A serving robot's arm is a steel tube with a tray load at its far end. This piece is the foot by which the arm is fixed in the shoulder. Datum: the body's middle plane, with y outward; x from the tube's axis, mm.
- Tube: 20 diameter, running level from y 36 outward.
- Shoulder plate: its top lies 16.35 below the tube's axis. Four M6 screws come up through it at x ±16, y 36 and 58. Nothing can be reached from above.
- The arm is pushed in through a round hole of 50 mm, centred 13 below the tube's axis. The foot must pass it.
- Load: 27 N m about the tube's axis and 88 N downward at y 135.
- Dry, indoors. 400 a year.

The tube's underside is 6.35 mm above the shoulder plate, so a flat plate of that thickness fills the gap. S235 welds well to the tube. With no access from above, the screws need threads in the plate itself, so it is laser-cut and tapped M6.

The 50 mm hole limits the width. At 46 mm, the plate's corners pass on a radius of 23.2, inside the hole's 25.

The 27 N m pulls on a pair of screws 32 mm from the other pair, with 840 N, or 420 N a screw. The 88 N adds 88 × 77 / 22 / 2 = 154 N to an inner one. The 840 N act 16 mm from the tube's axis and bend the plate with 13.5 N m. Over its length of 52 mm this is 39 MPa.

The plate runs from y 28 to 80. It starts 8 mm before the tube, which leaves room for a weld round the tube's end and 44 mm of weld along each side.

The model, in build123d:

```python
"""Arm flange. It is welded to the arm's tube in one jig with the plate at the tube's far end, which sets the two plates parallel.

The origin is the middle of the underside, which lies on the shoulder plate: y 54 from the body's middle plane and 16.35 below the tube's axis. y points outward, z up.
"""

from build123d import *

THICK_T = 6.35
SHOULDER_PITCH = (32, 22)
SHOULDER_Y = 47
ARM_FLANGE, FLANGE_Y = (46, 52), 54


def grid(dx, dy, x=0, y=0):
    return [(x + i * dx / 2, y + j * dy / 2) for i in (-1, 1) for j in (-1, 1)]


def holes(points, d):
    """Round holes in the sketch at hand."""
    add([Pos(*p) * Face(Wire.make_circle(d / 2)) for p in points], mode=Mode.SUBTRACT)


FLANGE_TAPS = grid(*SHOULDER_PITCH, 0, SHOULDER_Y - FLANGE_Y)

with BuildPart() as flange:
    with BuildSketch():
        RectangleRounded(*ARM_FLANGE, 4)
        holes(FLANGE_TAPS, 6)
    extrude(amount=THICK_T)

result = flange.part
```
